At each side of a stencil printer, a block carries the hinge shaft of the lifting frame on a threaded M22 post and must come back to exactly the same place whenever its height is reset. With the shaft's axis as datum, the post stands 19 mm behind it; round nuts above and below the block pinch it with 90-degree cones that are 26 mm across at its faces, and the shaft runs in two 608 bearings (22 mm outside, 7 mm wide) with a 12 mm spacer between their inner rings. The squeegee puts 25 N on each block, and one of the two also holds a 3 N m brake by an M4 screw on its inner face, 29 mm behind the axis and 6 mm below; 1,200 blocks a year.

Returning to the same place rules out relying on a sliding fit over a thread. The post hole is therefore 22.5 mm, clear of the post, and a 90-degree countersink at each end lets the nuts' cones centre the block. Mild steel stands being pinched by steel cones again and again. The block is milled and zinc plated, with the seats masked.

It is 47 x 32 x 30 mm. The 32 mm width holds a bearing seat in each face with 18 mm between, so the pair steadies the shaft against tilting. The passage between the seats is 13.5 mm: the spacer turns freely in it, and the shoulders touch only the outer rings.

With 19 mm from post to shaft, just 1 mm of steel is left between post hole and passage, and only 0.8 mm between post hole and the inner corners of the bearing seats (sqrt(8² + 9²) - 11.25), so the axes cannot come closer.

The brake pulls on its M4 screw with 3 / 0.0296 = 101 N. That thread is 6.5 mm deep, short of the post hole, and is cut in every block, so one part serves both sides.

CAD program (build123d, mm):

```python
"""Pivot block."""

from build123d import *

M4 = 4
BEARING_D = 22
BEARING_W = 7
BLOCK_END, BLOCK_W, BLOCK_H, REACH = 14, 32, 30, 19  # REACH: from post to shaft
BLOCK_BORE = 13.5
BLOCK_HOLE = 22.5
BLOCK_SINK_D = 26
ANCHOR_AT = (-29, -6)
ANCHOR_TAP_L = 6.5
SIDES = (-1, 1)

with BuildPart() as block:
    with Locations((-REACH / 2, 0)):
        Box(REACH + 2 * BLOCK_END, BLOCK_W, BLOCK_H)
    for side in SIDES:
        with Locations(Plane((-REACH, 0, side * BLOCK_H / 2), z_dir=(0, 0, side))):
            CounterSinkHole(BLOCK_HOLE / 2, BLOCK_SINK_D / 2, counter_sink_angle=90)
        with Locations(Plane((0, side * BLOCK_W / 2, 0), z_dir=(0, side, 0))):
            CounterBoreHole(BLOCK_BORE / 2, BEARING_D / 2, BEARING_W)
    with Locations(Plane((ANCHOR_AT[0], BLOCK_W / 2, ANCHOR_AT[1]), z_dir=(0, 1, 0))):
        Hole(M4 / 2, ANCHOR_TAP_L)

result = block.part
```
